Please design the rail that ties the left and right uprights of a wheeled laboratory cabinet, one at the front and one at the rear. The frame is welded steel, then powder coated.

Take the rail's centre as datum. The uprights' facing sides are 867.6 mm apart. A 25 mm square post stands on the top face at +120.7 mm and brings down 200 N. Two 25 mm square bearers butt against the inner side at -240 and +97 mm, flush at top and bottom, with 100 N each. A flat deck lies on top.

At the rear, a cable clip is held by an M4 screw in the inner face, at mid-height and +249 mm. The screw must be removable from that side alone.

We need 240 a year.

The rail is a beam with three loads and one small thread. With its ends taken as hinged, the largest moment is about 66 N m, near the post. S235 square tube of 25 x 25 x 1.5 mm has a section modulus of about 970 mm³, so the stress is 68 MPa against a yield of 235. The same 25 mm as the bearers and post gives flush faces and simple square-cut welds.

The tube is sawn to 867.6 mm and drilled in a jig. Welding closes both ends, so a 6 mm hole in the lower wall, 50 mm from each end, lets the hot air out. Bending is small there.

A 1.5 mm wall is too thin for an M4 thread, and its back cannot be reached. A 6 mm hole, sunk 0.5 mm, takes a flush rivet nut. At mid-height in the side wall it costs almost no bending strength. Front and rear rails are drilled alike, so one part serves both places.

The model, in build123d:

```python
"""Cross rail."""

from build123d import *

RIVET_NUT = {4: (6, 4.5, 6.2), 5: (7, 5.5, 7.4), 8: (11, 8, 10.5)}  # hole, thread's length, length behind the sheet once set
P_CLIP = {3: (10, 1.2, 4, 9.5), 8: (10, 1.2, 4, 12), 22: (12, 1.4, 5, 19)}  # by bore: width, band, screw, from cable to screw
HALF_W = 460
SKIN = 1.2
TUBE, TUBE_WALL, TUBE_R = 25, 1.5, 3
FRAME_X = HALF_W - SKIN - TUBE / 2
INNER_X = FRAME_X - TUBE / 2
FLOAT_X = 237
UP = (Align.CENTER, Align.CENTER, Align.MIN)
PY = (0, 1, 0)
PZ = (0, 0, 1)


def facing(point, way):
    return Plane(point, z_dir=way).location


def drill(points, way, d, depth):
    with Locations(*[facing(p, way) for p in points]):
        Cylinder(d / 2, depth, align=UP, mode=Mode.SUBTRACT)


def rivet_holes(points, way, m, wall):
    """Holes for rivet nuts, sunk so that the heads lie flush."""
    d = RIVET_NUT[m][0]
    drill(points, way, d, wall)
    with Locations(*[facing(p, way) for p in points]):
        Cone(d / 2 + 0.5, d / 2, 0.5, align=UP, mode=Mode.SUBTRACT)


def sweep_section(section, plane, start, end, mode=Mode.ADD):
    """Extrudes a sketch along a plane's normal from start to end."""
    extrude(plane.offset(start) * section, amount=end - start, dir=plane.z_dir, mode=mode)


def frame_tube(plane, start, end):
    with BuildSketch() as section:
        RectangleRounded(TUBE, TUBE, TUBE_R)
        RectangleRounded(TUBE - 2 * TUBE_WALL, TUBE - 2 * TUBE_WALL, TUBE_R - TUBE_WALL, mode=Mode.SUBTRACT)
    sweep_section(section.sketch, plane, start, end)


CROSS_RAIL_VENTS = [(s * (INNER_X - 2 * TUBE), 0, -TUBE / 2) for s in (-1, 1)]
FLOAT_CLIP_X = FLOAT_X + P_CLIP[8][3]
CROSS_RAIL_HOLES = [(FLOAT_CLIP_X, -TUBE / 2, 0)]

with BuildPart() as part:
    frame_tube(Plane.YZ, -INNER_X, INNER_X)
    drill(CROSS_RAIL_VENTS, PZ, 6, TUBE_WALL)
    rivet_holes(CROSS_RAIL_HOLES, PY, 4, TUBE_WALL)

result = part.part
```
